Bottom and sides of the body of an 11 kg duct cleaning robot. Datum: duct floor z = 0, body front y = 0, middle x = 0.
- Four wheel drives bear on the inside of the sides at x = ±95.5. Axles: y = 30 and 230, z = 50. A 26 mm bearing enters each from outside. M4 screws: y = 17, 65, 195 and 243, z = 35 and 65. Stall torque 3.5 N m each.
- End walls: inner faces at y = 1.5 and 287. Their top flanges are 24 mm deep from y = 0 and 290.
- Deck covers seal on z = 106, with M4 screws at x = ±88, y = 72 and 218.
- Suction opening in the floor: 80 x 22 at y = 220. Its nozzle has M4 screws at (±36, 162) and (±60, 278).
- Side brushes: M3 screws at y = 134 and 146, z = 39.
- Wheels begin at x = ±110. Ramp crests reach z = 25.
- 200 a year.

Everything here hangs on two sides and a floor, so one bent sheet does it: 1.5 mm DC01, laser-cut, with four bends. The drives' faces at ±95.5 put the outside at 194 mm, 13 mm clear of each wheel. The belly lies at z = 28, 3 mm over a crest.

The top edges turn inward as 15 mm lips at z = 106, which carry the covers' seal and their nuts. The lips stop 24.3 mm from each end of the body, so that the end walls' flanges lie in the same plane.

Each axle gets a 27 mm hole, which lets the 26 mm bearing through. At stall a drive loads each of its four screws with about 3.5 / (4 x 0.028) = 31 N, which is little for this sheet. The lower screw holes end less than 2 mm from the bend and would be pulled oval, so the drives' screw holes are drilled after bending. Nuts are clinched into 5.4 and 4.2 mm holes, because the closed body leaves no room for a spanner.

The part in OpenSCAD (millimetres):

```openscad
// Tub.

$fn = 96;
eps = 0.01;

SHEET = 1.5;
CLEAR_4 = 4.5;
CLINCH_HOLE_3 = 4.2;
CLINCH_HOLE_4 = 5.4;
SIDES = [-1, 1];
BODY_W = 194;
BODY_L = 290;
RIM_Z = 106;
DECK_Z = 110;
FLOOR_Z = 28;  // the smooth belly clears the 25 of a 30 degree crest between the axles
REAR_T = 3;  // the rear wall tows hose and tether
REAR_Y = BODY_L - REAR_T;
SIDE_X = BODY_W / 2;
SIDE_FLANGE = 15;
END_FLANGE = 24;
SIDE_SCREW = [88, 72];  // cover screws, from the middle and from either end
INTAKE_W = 80;  // between the rear wheels, which lift the nozzle over crests and ribs
INTAKE_L = 22;
INTAKE_Y = 220;
NOZZLE_T = 3;
NOZZLE_Z = 18;
NOZZLE_SOLE = 62;
NOZZLE_RAMP = 25;
NOZZLE_TOE = NOZZLE_SOLE / 2 + (FLOOR_Z - NOZZLE_T - NOZZLE_Z) / tan(NOZZLE_RAMP);  // where a ramp meets its flange
NOZZLE_SCREW_X = [36, 60];
NOZZLE_SCREWS = [for (s = SIDES, i = [0, 1]) [s * NOZZLE_SCREW_X[i], INTAKE_Y + SIDES[i] * (NOZZLE_TOE + 12)]];
SIDE_BRUSH_Y = 140;
SIDE_BRUSH_SCREWS = [for (s = SIDES) [s * 6, 39]];
TYRE_D = 100;
FRONT_AXLE = 30;
WHEELBASE = 200;
AXLES = [FRONT_AXLE, FRONT_AXLE + WHEELBASE];
AXLE_Z = TYRE_D / 2;
GEARBOX_SCREWS = [for (x = [13, -35], y = [-15, 15]) [x, y]];
WHEEL_BEARING = [17, 26, 5];  // 6803
WALL_HOLE = WHEEL_BEARING[1] + 1;  // the hub goes in from outside with its bearing on it

lip = SIDE_X - SIDE_FLANGE;
ENDS = [[0, 1, SHEET], [BODY_L, -1, REAR_T]];  // position, way inwards, thickness of the end wall

function step(end) = end[0] + end[1] * (END_FLANGE + 0.3);
function bend(end) = RIM_Z - 2 * end[2];

// A box between two values on each axis.
module block(x, y, z) {
    translate([min(x), min(y), min(z)])
        cube([abs(x[1] - x[0]), abs(y[1] - y[0]), abs(z[1] - z[0])]);
}

module rounded(w, l, r) {
    offset(r = r) square([w - 2 * r, l - 2 * r], center = true);
}

// A hole through both side walls.
module side_holes(d, y, z) {
    translate([0, y, z]) rotate([0, 90, 0])
        cylinder(d = d, h = BODY_W + 2, center = true);
}

// The section of the bent sheet.
module folded() {
    h = RIM_Z - FLOOR_Z;
    difference() {
        translate([0, FLOOR_Z + h / 2]) difference() {
            rounded(BODY_W, h, 2 * SHEET);
            rounded(BODY_W - 2 * SHEET, h - 2 * SHEET, SHEET);
        }
        translate([-lip, RIM_Z - 2 * SHEET]) square([2 * lip, 3 * SHEET]);
    }
}

module walls() {
    difference() {
        translate([0, REAR_Y, 0]) rotate([90, 0, 0])
            linear_extrude(REAR_Y - SHEET) folded();
        // the flanges of the end walls lie in these steps
        for (e = ENDS)
            block([-BODY_W, BODY_W], [e[0], step(e) - e[1] * SHEET / 2], [bend(e), DECK_Z]);
    }
    for (e = ENDS, s = SIDES)
        block([s * SIDE_X, s * (SIDE_X - SHEET)],
              [e[0] + e[1] * 2 * e[2], step(e) - e[1] * SHEET / 2],
              [bend(e) - 0.5, RIM_Z - e[2]]);
}

difference() {
    walls();

    // relief slots at the steps
    for (e = ENDS)
        block([-BODY_W, BODY_W], [step(e) - e[1] * SHEET, step(e)], [bend(e) - 1, DECK_Z]);

    // wheel hubs and gear motors
    for (i = [0, 1]) {
        side_holes(WALL_HOLE, AXLES[i], AXLE_Z);
        for (p = GEARBOX_SCREWS)
            side_holes(CLEAR_4, AXLES[i] + SIDES[i] * p[0], AXLE_Z + p[1]);
    }

    // lower intake
    translate([0, 0, FLOOR_Z - eps]) linear_extrude(SHEET + 2 * eps) {
        translate([0, INTAKE_Y]) rounded(INTAKE_W, INTAKE_L, 4);
        for (p = NOZZLE_SCREWS)
            translate(p) circle(d = CLINCH_HOLE_4);
    }

    // cover screws
    for (s = SIDES, y = [SIDE_SCREW[1], BODY_L - SIDE_SCREW[1]])
        translate([s * SIDE_SCREW[0], y, RIM_Z - SHEET - eps])
            cylinder(d = CLINCH_HOLE_4, h = SHEET + 2 * eps);

    // side brushes
    for (p = SIDE_BRUSH_SCREWS)
        side_holes(CLINCH_HOLE_3, SIDE_BRUSH_Y + p[0], p[1]);
}
```
